A bar holds two air pads true to the right guide rail of a wafer stage, while the gantry turns behind it on a flexure. Measured from the rail's flank, the pads' backs are at 24 mm, the flexure's flange, 70 mm long and 35 to 95 mm up, at 58 mm and the gantry's slider at 60 mm; the flange is 10 mm thick, is held by an upright neck only 4 mm thick at its middle, and has four M5 threads about that middle, 48 mm apart along the rail and 36 mm in height; the slider is hollow behind the pads' stems, with a 28 mm hole to reach each; the pads' M12 x 1 ball stems stand 70 mm either side of the flexure's middle and 57 mm above the granite, in retainers 36 mm across and 4 mm high. Each pad normally presses with up to (2 x 1070 + 1800) / 2 = 1970 N, and an 8 mm pin, which stands 10 mm rearward out of a plate 305 mm in front of the middle, 39 mm from the flank and 82 mm up, must stop the turn after 1 mm with up to 1.8 kN; air hoses run on top, and 12 are needed a year.

The bar must not bend by much of an air film's few µm, yet it has only 36 mm between pads and slider. It takes 33 mm of that. The pads are close beside the flexure, but its neck holds the bar only at the middle, so each overhangs by 70 mm and would bend an aluminium bar by up to 1970 x 70³ / (3 x 69 000 x 65 x 33³ / 12) = 0.017 mm; the flange screwed to it at best halves this.

So the bar is of steel C45, though this makes it 3 kg heavier. The springs' share is steady and is set out at the stems, but in aluminium the thrust's 900 N a pad would still move the gantry by up to 0.008 mm. Steel brings this down to 900 x 70³ / (3 x 210 000 x 65 x 33³ / 12) = 0.0025 mm, and to about 0.002 mm with the flange's help. That is still a part of the film, but it comes and goes with the thrust, and there is no room for a thicker bar.

The pads' stems screw right through, so the gantry's line can be set and locked from behind. Counterbores of 40 mm, 6 mm deep, make room for the retainers.

Only a nose 26 mm high reaches forward to the pin, whose 10 mm hole gives 1 mm of play all round. At the nose's root the pin's force gives 1.8 kN x 198 mm / (26 x 33² / 6) = 76 MPa, well within what C45 bears.

Four M5 screws with sunk heads hold the bar to the flexure, and small holes under the top edge take hose ties. It is milled and nickel-plated.

The model, in OpenSCAD:

```openscad
// Guide bar. On the right, whose rail gives the gantry its line.
// Of steel C45, as aluminium would bend three times as much.
// x runs rearward along the rail from the flexure's middle, y up from 65 mm above
// the granite, and z from the flexure's flange toward the rail.
// GUIDE_X and YAW_STOP_X count from the gantry's middle, with the rail's flank at 655;
// sizes that end in _H are heights above the granite.

$fn = 96;
eps = 0.01;

BEAM_Y = [205, 305];
GUIDE_X = [597, 630];
GUIDE_H = 65;
GUIDE_BAR_L = 210;
GUIDE_BAR_H = [30, 95];
GUIDE_PAD_Y = 70;  // close beside the flexure, so that the bar bends less
GUIDE_PAD_H = 57;
END_PLATE_T = 12;
YAW_STOP_X = 616;
YAW_STOP_H = 82;
STEM_D = 12;
RETAINER_D = 36;
RETAINER_T = 4;
YAW_PIN_D = 8;
YAW_PIN_L = 10;
YAW_PLAY = 1;
POINT = 0.5 / tan(59);
TIE_HOLE_D = 4.5;
TIE_SPAN = 10;
TIES_Y = [-225, -140, -45, 95];

// M5 guide screws
SCREW_HOLE_D = 5.5;
SCREW_HEAD_D = 10;
SCREW_GRIP = 26;  // what lies under a head
SCREW_SPAN = [48, 36];

function span(pair) = pair[1] - pair[0];
function about(size, middle = 0) = [middle - size / 2, middle + size / 2];

BAR_T = span(GUIDE_X);

// A hole down from z = 0, open at the top.
module bore(d, depth) {
    translate([0, 0, -depth])
        cylinder(d = d, h = depth + eps);
}

module through_hole(d) {
    translate([0, 0, -eps])
        cylinder(d = d, h = BAR_T + 2 * eps);
}

// A blind hole that ends in the drill's point.
module drill(d, depth) {
    rotate_extrude()
        polygon([[0, 0], [0, -depth - POINT * d], [d / 2, -depth], [d / 2, 0]]);
}

module outline() {
    low = GUIDE_BAR_H[0] - GUIDE_H;
    high = GUIDE_BAR_H[1] - GUIDE_H;
    front = about(GUIDE_BAR_L)[0];
    rear = about(GUIDE_BAR_L)[1];
    nose = 2 - BEAM_Y[1];
    neck = 2 * YAW_STOP_H - GUIDE_BAR_H[1] - GUIDE_H;

    // fillets the inner corner under the neck
    offset(r = -12) offset(delta = 12)
        polygon([[rear, low], [rear, high], [nose, high],
                 [nose, neck], [front, neck], [front, low]]);
}

// Carries two guide pads beside the flexure, and reaches forward to the yaw stop.
module guide_bar() {
    difference() {
        linear_extrude(BAR_T) outline();

        // guide pads: retainer pockets and stem holes
        for (x = about(2 * GUIDE_PAD_Y))
            translate([x, GUIDE_PAD_H - GUIDE_H, 0]) {
                translate([0, 0, BAR_T])
                    bore(RETAINER_D + 4, RETAINER_T + 2);
                through_hole(STEM_D);
            }

        // yaw stop
        translate([-BEAM_Y[1] - END_PLATE_T, YAW_STOP_H - GUIDE_H, YAW_STOP_X - GUIDE_X[0]])
            rotate([0, -90, 0])
                drill(YAW_PIN_D + 2 * YAW_PLAY, END_PLATE_T + YAW_PIN_L + 4);

        // guide screws, with sunk heads
        for (x = about(SCREW_SPAN[0]), y = about(SCREW_SPAN[1]))
            translate([x, y, 0]) {
                through_hole(SCREW_HOLE_D);
                translate([0, 0, BAR_T])
                    bore(SCREW_HEAD_D, BAR_T - SCREW_GRIP);
            }

        // ties go round its top
        for (x = TIES_Y)
            translate([x, GUIDE_BAR_H[1] - GUIDE_H - TIE_SPAN / 2, 0])
                through_hole(TIE_HOLE_D);
    }
}

guide_bar();
```
